The left wall of an inspection robot's welded body carries load between the wheels and holds the hood and a side fairing. Datum: robot's middle at ground level; x runs rearward, y is distance from the centre plane.

- Deck, 5 thick, underside at z 495, meets the wall's inner face at y 397.
- Nose cover: lies over the wall's front end from x -590 forward; the underside of its top is at z 732.
- End walls: outer faces at x -700 and 794, tops at z 732 and 735. The tail's underside rises 30° from z 492 to z 590 at x 794.
- Hood skirt: inner face at y 427, z 735, leaning 4° inward; M5 screws at z 757, x ±240, ±340, -550 and 520. Behind x 548 the skirt turns inward.
- Roof gutters end at x ±(265 to 287) and must drain outside.
- Fairing: 11 mm spigots at z 660, x -500, -150, 200, 520. The one at -150 locates; the others slide 2.1 mm.
- Lamp and sensor leads pass at z 660, x 60 and 640, in grommets for 14 mm holes.
- Load: half of 330 kg at 2 g, between axles 900 apart.
- Outdoors; 20 a year.

The wall stands at y 400 but the hood's skirt hangs at 427, so one sheet has to do both jobs. I joggle its top edge: out 27 mm, then up as a flange that leans 4° with the skirt. Six 6.4 mm holes there take clinch nuts.

With all the load at mid-span, the moment is 3,240 N × 0.9 m / 4 = 729 N m. A 3 × 237 mm wall has a section modulus of 28,100 mm³, so it sees 26 MPa. Laser-cut and bent 3 mm S235 is ample and welds to the deck.

The flange stops short of both ends, where the wall rises straight. Two 25 mm notches let the gutters drain outside. The fairing's second spigot gets a round 11.4 mm hole; the other three get slots 6 mm longer, which cover the 2.1 mm slide. Cut edges are broken 0.3 mm.

CAD program (CadQuery, mm):

```python
"""Tub side left."""

import math
import cadquery as cq

DECK_Z = 495
SHEET = 3
BEND_R = 4
TUB_Y, FRONT_X, TAIL_X, TAIL_SLOPE, TAIL_TOP = 400, -700, 794, 30, 735
CREASE_Z = 590
BELT_LINE = 735
NOSE_X = -590
HOOD_Y = 430
HOOD_DRAFT = 4
HOOD_SEAM = 285
SKIN_T = 3
SEAM_GAP = 3
GUTTER_X = (-18, 20)
HOOD_SCREW_X, HOOD_SCREW_Z = (-550, -340, -240, 240, 340, 520), 757
FAIRING_POSTS = (-500, -150, 200, 520)
FAIRING_Z = 660
SPIGOT_D = 11
FAIRING_SLIP = 3
SIDE_SENSOR_X = 60
CLINCH_HOLE = 6.4
EDGE_BREAK = 0.3  # on cut edges that a hand meets


def sin(degrees):
    return math.sin(math.radians(degrees))


def cos(degrees):
    return math.cos(math.radians(degrees))


def tan(degrees):
    return math.tan(math.radians(degrees))


def room(x0, x1, y0, y1, z0, z1):
    return cq.Workplane("XY").box(x1 - x0, y1 - y0, z1 - z0, centered=False).translate((x0, y0, z0))


def through(edge):
    """Whether an edge runs straight through the sheet."""
    return edge.geomType() == "LINE" and abs(edge.Length() - SHEET) < 0.01


def across_seam(x, start, end):
    """The limits in x of a band that is measured from the seam at x toward the middle hood."""
    return sorted(x - math.copysign(1, x) * s for s in (start, end))


MARKER_X = 640
INSIDE_Y = TUB_Y - SHEET
FLANGE_X = (NOSE_X + 1, 540)
FLANGE_TOP = 775


def slope_z(x):
    return CREASE_Z - (TAIL_X - x) * tan(TAIL_SLOPE)


def flange_y(z):
    """The outer face of the flange, which lies against the inside of the hood's skirt."""
    return HOOD_Y - SKIN_T / cos(HOOD_DRAFT) - (z - BELT_LINE) * tan(HOOD_DRAFT)


def make_tub_side_right():
    ledge_z = BELT_LINE - SHEET
    # the corners of the two bends: y, z, radius
    near = [(TUB_Y, ledge_z, BEND_R), (flange_y(ledge_z), ledge_z, BEND_R + SHEET)]
    far = [(flange_y(BELT_LINE) - SHEET / cos(HOOD_DRAFT), BELT_LINE, BEND_R), (INSIDE_Y, BELT_LINE, BEND_R + SHEET)]
    section = [
        (TUB_Y, DECK_Z),
        *[p[:2] for p in near],
        (flange_y(FLANGE_TOP), FLANGE_TOP),
        (flange_y(FLANGE_TOP) - SHEET * cos(HOOD_DRAFT), FLANGE_TOP - SHEET * sin(HOOD_DRAFT)),
        *[p[:2] for p in far],
        (INSIDE_Y, DECK_Z),
    ]
    side = cq.Workplane("YZ", origin=(FRONT_X, 0, 0)).polyline(section).close().extrude(TAIL_X - FRONT_X)
    for y, z, radius in near + far:
        side = side.edges(cq.NearestToPointSelector(((FRONT_X + TAIL_X) / 2, y, z))).fillet(radius)

    # the flange ends short of the nose and the tail, where the sheet stays flat
    side = (
        side.cut(room(FRONT_X, FLANGE_X[0], 390, 450, 722, 800))
        .cut(room(FLANGE_X[1], TAIL_X, 390, 450, 722, 800))
        .union(room(FRONT_X, FLANGE_X[0] - 4, INSIDE_Y, TUB_Y, 700, BELT_LINE - SKIN_T))
        .union(room(FLANGE_X[1] + 6, TAIL_X, INSIDE_Y, TUB_Y, 700, TAIL_TOP))
    )

    below_slope = (
        cq.Workplane("XZ", origin=(0, 450, 0))
        .polyline([(600, slope_z(600)), (TAIL_X + 10, slope_z(600)), (TAIL_X + 10, slope_z(TAIL_X + 10))])
        .close()
        .extrude(100)
    )
    side = side.cut(below_slope)

    for x in (HOOD_SEAM, -HOOD_SEAM):  # the gutters drain here
        side = side.cut(room(*across_seam(x, -SEAM_GAP / 2 - 2, GUTTER_X[1] + 1.5), TUB_Y + 14, 450, 722, 800))

    skirt = cq.Plane(
        origin=(0, HOOD_Y - (HOOD_SCREW_Z - BELT_LINE) * tan(HOOD_DRAFT), HOOD_SCREW_Z),
        xDir=(1, 0, 0),
        normal=(0, cos(HOOD_DRAFT), sin(HOOD_DRAFT)),
    )
    side = side.cut(cq.Workplane(skirt).pushPoints([(x, 0) for x in HOOD_SCREW_X]).circle(CLINCH_HOLE / 2).extrude(-8))

    seat = SPIGOT_D + 0.4
    outside = cq.Workplane("XZ", origin=(0, TUB_Y, 0))
    slots = [(x, FAIRING_Z) for x in FAIRING_POSTS if x != FAIRING_POSTS[1]]
    side = side.cut(outside.pushPoints(slots).slot2D(seat + 2 * FAIRING_SLIP, seat).extrude(SHEET))
    side = side.cut(outside.pushPoints([(FAIRING_POSTS[1], FAIRING_Z)]).circle(seat / 2).extrude(SHEET))
    side = side.cut(outside.pushPoints([(x, FAIRING_Z) for x in (MARKER_X, SIDE_SENSOR_X)]).circle(14 / 2).extrude(SHEET))  # cable ways

    # both edges of the sheet's outline and openings, without those of its round holes
    return (
        side.faces()
        .filter(lambda face: sum(map(through, face.Edges())) > 1)
        .edges()
        .filter(lambda edge: not through(edge))
        .chamfer(EDGE_BREAK)
    )


result = make_tub_side_right().mirror("XZ")
```
